Closes the underside of a micro servo and lets out its lead; 50,000 a year. Origin: middle of the bottom face, Z up, X toward the lead. Millimetres.
- Body above: joint at Z 9.5, 23 × 12.4, corners R0.5. Its two pins, Ø1.4 × 0.8, taper 5° a side, stand at X 0.8, Y ±4.75.
- Four screws, Ø1.4 × 20, heads Ø2.2 × 0.7, at X ±10.2, Y ±4.9. Threads start at Z 18.3, 4.4 deep. Heads stay inside the outline.
- Board 19.6 × 9.4, 6 wide beyond X ±8.3, underside at Z 3.6.
- Lead 3.3 × 1.1, already carrying board and plug; must fold down inside the outline. Its grommet (1.1 × 5 × 2.35 high, X 9.05) takes pulls and is squeezed 0.25 under the board.
- The body's tongue, 4.2 wide (4.5 at the joint), fills the end wall down to Z 3.3.
- Motor, 8 × 10 at X −5.7, reaches down to Z 5.1; 0.5 W of heat.

The lead can't be threaded, so the end wall gets a slot that is open at the joint and 0.1 mm wider than the tongue on each side. Below it a 3.8 mm notch cuts through the floor as well, 1.7 mm in from the end, and the 1.1 mm lead folds down inside it.

A pocket with its floor at Z 1.5 squeezes the grommet by the 0.25 mm asked, and its cheeks hold against a pull. Ledges and a shelf at Z 3.5 lie 0.1 mm under the board.

Die-cast A380 suits 50,000 cups a year with 1 mm walls, and conducts the heat. Only the screw holes are drilled. A bevel, 2.6 × 2.1 mm, runs across the lead end, so the head recesses there are 2.1 mm deep to give a full seat; the others are 1.0 mm. With 20 mm screws that leaves 3.8 and 2.7 mm of thread engaged. The wall beside the holes is thin, 0.55 down to 0.4 mm.

CAD program (FreeCAD, mm):

```python
"""Bottom cover."""

import math
import FreeCAD as App
import Part
from FreeCAD import Vector

CASE_L, CASE_W, CASE_R = 23.0, 12.4, 0.5
LOW_SEAM = 9.5
HIGH_SEAM = 18.3
ROOF = 23.8
DRAFT = 1.0
EDGE_R = 0.2
WALL, DECK_T, CORE_DRAFT, CORE_R, FLOOR_R = 1.0, 1.2, 1.5, 0.8, 0.5
RECESS, RECESS_R, RECESS_MOTOR_END, RECESS_LEAD_END, BEVEL_L, BEVEL_R = 2.7, 1.4, 1.0, 2.1, 2.6, 1.5
NOTCH_X, NOTCH_W, NOTCH_TOP, NOTCH_R, TONGUE_W = 9.8, 3.8, 3.3, 0.3, 4.2
SHELF_X, SILL_Z, CHANNEL_Z = 7.7, 2.0, 1.5
SCREW_X = 10.2
SCREW_Y = 4.9
SCREW_HOLE = 1.5
POST_R = 1.35
PILOT_X, PILOT_Y, PILOT_D, PILOT_H = 0.8, 4.75, 1.4, 0.8
LIP_DRAFT = 5.0
CLEAR = 0.1
MOTOR_L = 12.0
TAIL_L = 0.7
DECK_UNDER = HIGH_SEAM - DECK_T
BOARD_T = 0.8
BOARD_TOP = DECK_UNDER - MOTOR_L - TAIL_L
BOARD_Z = BOARD_TOP - BOARD_T
LEDGE = 3.7
LEDGE_Z = BOARD_Z - CLEAR
GROMMET_X = 9.05
GROMMET_T = 1.1
GROMMET_W = 5.0
PILOTS = [(PILOT_X, sy * PILOT_Y) for sy in (1, -1)]
SCREWS = [(sx * SCREW_X, sy * SCREW_Y) for sx in (1, -1) for sy in (1, -1)]
CORNERS = [(sx * CASE_L / 2, sy * CASE_W / 2) for sx in (1, -1) for sy in (1, -1)]


def recess_depth(x):
    return RECESS_LEAD_END if x > 0 else RECESS_MOTOR_END


def rectangle(x, y, length, width, r, z):
    """A rectangular wire around (x, y) at height z, with corners of radius r."""
    x0, x1 = x - length / 2, x + length / 2
    y0, y1 = y - width / 2, y + width / 2
    if r == 0:
        return Part.makePolygon([Vector(x0, y0, z), Vector(x1, y0, z), Vector(x1, y1, z),
                                 Vector(x0, y1, z), Vector(x0, y0, z)])
    k = r * (1 - math.sqrt(0.5))
    return Part.Wire([
        Part.LineSegment(Vector(x0 + r, y0, z), Vector(x1 - r, y0, z)).toShape(),
        Part.Arc(Vector(x1 - r, y0, z), Vector(x1 - k, y0 + k, z), Vector(x1, y0 + r, z)).toShape(),
        Part.LineSegment(Vector(x1, y0 + r, z), Vector(x1, y1 - r, z)).toShape(),
        Part.Arc(Vector(x1, y1 - r, z), Vector(x1 - k, y1 - k, z), Vector(x1 - r, y1, z)).toShape(),
        Part.LineSegment(Vector(x1 - r, y1, z), Vector(x0 + r, y1, z)).toShape(),
        Part.Arc(Vector(x0 + r, y1, z), Vector(x0 + k, y1 - k, z), Vector(x0, y1 - r, z)).toShape(),
        Part.LineSegment(Vector(x0, y1 - r, z), Vector(x0, y0 + r, z)).toShape(),
        Part.Arc(Vector(x0, y0 + r, z), Vector(x0 + k, y0 + k, z), Vector(x0 + r, y0, z)).toShape(),
    ])


def drafted_block(x, y, length, width, r, z0, z1, taper):
    """A block that has these sizes at z0 and narrows by the taper up or down to z1."""
    d = -abs(z1 - z0) * math.tan(math.radians(taper))
    start = rectangle(x, y, length, width, r, z0)
    end = rectangle(x, y, length + 2 * d, width + 2 * d, r + d if r else 0, z1)
    return Part.makeLoft([start, end], True, True)


def cup(depth):
    """The room of a case piece, from its seam toward +Z, with a post for the screw in each corner."""
    room = drafted_block(0, 0, CASE_L - 2 * WALL, CASE_W - 2 * WALL, 0, 0, depth, CORE_DRAFT)
    for x, y in SCREWS:
        post = Part.makeCone(POST_R, POST_R + depth * math.tan(math.radians(CORE_DRAFT)), depth, Vector(x, y, 0))
        if x < 0:
            # Keep the cone's seam outside the room
            post.rotate(Vector(x, y, 0), Vector(0, 0, 1), 180)
        room = room.cut(post)
    room = room.makeFillet(CORE_R, [e for e in room.Edges if e.BoundBox.ZLength > depth / 2])
    floor = max(room.Faces, key=lambda f: f.CenterOfMass.z)
    return room.makeFillet(FLOOR_R, floor.Edges)


def pilot(play=0.0):
    """A tapered pin from the origin toward -Z; with play, its seat."""
    r, h = PILOT_D / 2 + play, PILOT_H + play
    return Part.makeCone(r - h * math.tan(math.radians(LIP_DRAFT)), r, h, Vector(0, 0, -h))


def wedge(x0, x1, width, z0, z1):
    """A block on the middle plane that has these sizes at z0 and widens by the core's draft up to z1."""
    return drafted_block((x0 + x1) / 2, 0, x1 - x0, width, 0, z0, z1, -CORE_DRAFT)


def lead_notch():
    return drafted_block(NOTCH_X + NOTCH_W / 2, 0, NOTCH_W, NOTCH_W, NOTCH_R,
                         NOTCH_TOP - CLEAR, -CLEAR, -CORE_DRAFT)


def bottom_cover_room():
    """What the die's core forms inside the bottom cover. The board lies over two ledges at the motor's end and a shelf at the lead's."""
    room = cup(LOW_SEAM - WALL)
    room = room.rotated(Vector(0, 0, 0), Vector(1, 0, 0), 180).translated(Vector(0, 0, LOW_SEAM))
    for x, y in CORNERS:
        if x < 0:
            room = room.cut(drafted_block(x, y, 2 * LEDGE, 2 * LEDGE, RECESS_R + WALL, LEDGE_Z, 0, -2 * CORE_DRAFT))
    room = room.cut(drafted_block(SHELF_X + CASE_W / 2, 0, CASE_W, CASE_L, 0, LEDGE_Z, 0, -2 * CORE_DRAFT))
    return room.multiFuse([
        # The lead's way through the shelf: over a sill, through the grommet's pocket and out to the notch
        wedge(SHELF_X - WALL, GROMMET_X, NOTCH_W, SILL_Z, BOARD_Z),
        wedge(GROMMET_X - GROMMET_T / 2, GROMMET_X + GROMMET_T / 2, GROMMET_W + 2 * CLEAR, CHANNEL_Z, BOARD_Z),
        wedge(GROMMET_X, NOTCH_X + NOTCH_R, NOTCH_W - NOTCH_R, CHANNEL_Z, BOARD_Z),
        # Slot for the tongue
        wedge(GROMMET_X, CASE_L, TONGUE_W + 2 * CLEAR, NOTCH_TOP - CLEAR, LOW_SEAM),
    ]).removeSplitter()


def bottom_cover_casting():
    casting = drafted_block(0, 0, CASE_L, CASE_W, CASE_R, LOW_SEAM, 0, DRAFT)
    casting = casting.makeFillet(EDGE_R, [e for e in casting.Edges if e.CenterOfMass.z < 0.01])
    # Bevel at the lead end, blended into the bottom face
    x = CASE_L / 2 - BEVEL_L
    points = [(-CASE_L, 0), (x, 0), (x + 2 * BEVEL_L, 2 * RECESS_LEAD_END), (x + 2 * BEVEL_L, ROOF), (-CASE_L, ROOF), (-CASE_L, 0)]
    side = Part.Face(Part.makePolygon([Vector(px, -CASE_W, pz) for px, pz in points]))
    side = side.extrude(Vector(0, 2 * CASE_W, 0))
    side = side.makeFillet(BEVEL_R, [e for e in side.Edges if e.CenterOfMass.distanceToPoint(Vector(x, 0, 0)) < 0.01])
    casting = casting.common(side)
    # Recesses for the screw heads
    for x, y in CORNERS:
        casting = casting.cut(drafted_block(x, y, 2 * RECESS, 2 * RECESS, RECESS_R, recess_depth(x), -CLEAR, -CORE_DRAFT))
    for x, y in PILOTS:
        casting = casting.cut(pilot(CLEAR).translated(Vector(x, y, LOW_SEAM)))
    casting = casting.cut(bottom_cover_room())
    return casting.cut(lead_notch())


cover = bottom_cover_casting()
for x, y in SCREWS:
    cover = cover.cut(Part.makeCylinder(SCREW_HOLE / 2, LOW_SEAM, Vector(x, y, 0)))

result = cover.removeSplitter()
Part.show(result)
```
